On the deck of a welding cell, a short cable duct must bring one 10 mm lead from a larger duct to a post, 120 times a year. Measured from its open end, the larger duct's side wall stands 259.5 mm away, with an opening 145 mm wide whose sill is 14 mm above the deck. The deck has one M6 thread on the centre line at 100 mm, and a strap that takes the lid's screw will be welded across at 180 mm. The lid is flat, 165 mm wide, and rests 73 mm above the deck; people step on it, so allow 1000 N, and expect spatter.

The lead needs cover on three sides, and the lid gives the fourth, so an open channel is enough. I cut it from 1.9 mm DC01 by laser and bend it twice, with no tooling of its own.

It is 165 mm wide and 73 mm high, so its walls stand under the lid's edges. If a foot loads only 100 mm of both walls, the stress is 1000 / (2 x 100 x 1.9) = 2.6 MPa. The walls need no flanges, because the lid is screwed to the strap.

The length is 259.5 mm, cut square to butt against the larger duct for welding. The other end stays open for the lead. One 6.6 mm hole at 100 mm takes the M6 screw; the weld holds the far end.

CAD program (FreeCAD, mm):

```python
"""Branch duct."""

import FreeCAD as App
import Part
from FreeCAD import Vector

SHEET = 1.9
CLEARANCE = {3: 3.4, 4: 4.5, 5: 5.5, 6: 6.6, 8: 9, 10: 11, 12: 13.5, 16: 17.5}


def rounded_block(length, width, height, corner, radius):
    """A box along X with its two long bottom edges rounded."""
    block = Part.makeBox(length, width, height, corner)
    edges = [
        e for e in block.Edges
        if abs(e.CenterOfMass.z - corner.z) < 0.01 and abs(e.CenterOfMass.x - corner.x - length / 2) < 0.01
        and abs(e.Length - length) < 0.01
    ]
    return block.makeFillet(radius, edges)


DUCT_W, DUCT_H = 165, 73
DUCT_Y = 582
BRANCH_END = 240
BRANCH_DUCT_L = DUCT_Y - DUCT_W / 2 - BRANCH_END
BRANCH_DUCT_SCREWS = (100,)
start = 0
end = BRANCH_DUCT_L
screws = BRANCH_DUCT_SCREWS

# The bends have an inner radius of one sheet thickness
outside = rounded_block(end - start, DUCT_W, DUCT_H, Vector(start, -DUCT_W / 2, 0), 2 * SHEET)
inside = rounded_block(end - start, DUCT_W - 2 * SHEET, DUCT_H, Vector(start, -DUCT_W / 2 + SHEET, SHEET), SHEET)
channel = outside.cut(inside)

for x in screws:
    channel = channel.cut(Part.makeCylinder(CLEARANCE[6] / 2, SHEET, Vector(x, 0, 0)))

result = channel
Part.show(result)
```
